- Two gripper slides lie one on the other and move equally and oppositely. Eight rollers between them spin in place, and this part must keep those rollers in position.
- Datum: axis of a fixed 4.9 mm post that passes through both slides; x is the slides' travel.
- Rollers, 2 mm in diameter and 1.8 mm long: at x ±7.8 and ±10.5, in two rows at y ±2.5. They lean 45° to alternate sides in ground vee tracks.
- Free height between the slides: 0.4 mm.
- Room: 32 mm along x. Across, the front must not pass y -6.4, where the jaws' steps begin, nor the rear y 6.6.
- Greased, clean and dry. Practically no load.
- 1,200 pieces a year.

Equal and opposite slides leave the rollers where they are, so this cage can stand still. A plain round hole of 5.1 mm on the 4.9 mm post centres it; no slot for travel is needed.

It is laser-cut from hard 301 stainless strip. At 0.2 mm thick it has 0.1 mm of air above and below in the 0.4 mm gap.

Eight windows of 2.2 x 3 mm take the rollers. The longer side lies across the tracks, where a roller leaning at 45° cuts the sheet over about 2.5 mm. A 2 mm web remains between the two rows and 0.5 mm between neighbours in a row. That is enough, since the vees carry all the load and the cage only spaces the rollers.

The plate is 25 x 12 mm. Its edges at y ±6 stay clear of the jaws' steps.

The model, in FreeCAD:

```python
"""Centre cage."""

import FreeCAD as App
import Part
from FreeCAD import Vector

TRACK_Y = -7
MIDDLE_OFFSET = 2.5  # of each row of rollers from the post's axis
ROLLER_PITCH = 2.7
MIDDLE_ROW, MIDDLE_ROW_X = 2, 7.8  # rollers in each half of a track, and where the first one lies
CAGE_T = 0.2
CAGE_R = 1
CAGE_BORE = 5.1
CENTRE_CAGE_LENGTH, WINDOW_LENGTH, WINDOW_WIDTH = 25, 2.2, 3
MIDDLE_YS = (TRACK_Y - MIDDLE_OFFSET, TRACK_Y + MIDDLE_OFFSET)
MIDDLE_XS = sorted(way * (MIDDLE_ROW_X + k * ROLLER_PITCH) for k in range(MIDDLE_ROW) for way in (-1, 1))
SLIDE_FRONT_Y = -13

width = 2 * (TRACK_Y - SLIDE_FRONT_Y)
cage = Part.makeBox(CENTRE_CAGE_LENGTH, width, CAGE_T,
                    Vector(-CENTRE_CAGE_LENGTH / 2, -width / 2, -CAGE_T / 2))
corners = [e for e in cage.Edges if e.BoundBox.ZLength > CAGE_T / 2]
cage = cage.makeFillet(CAGE_R, corners)

openings = [Part.makeCylinder(CAGE_BORE / 2, 3 * CAGE_T, Vector(0, 0, -1.5 * CAGE_T))]
for x in MIDDLE_XS:
    for y in MIDDLE_YS:
        corner = Vector(x - WINDOW_LENGTH / 2, y - TRACK_Y - WINDOW_WIDTH / 2, -1.5 * CAGE_T)
        openings.append(Part.makeBox(WINDOW_LENGTH, WINDOW_WIDTH, 3 * CAGE_T, corner))
cage = cage.cut(openings)

result = cage
Part.show(result)
```
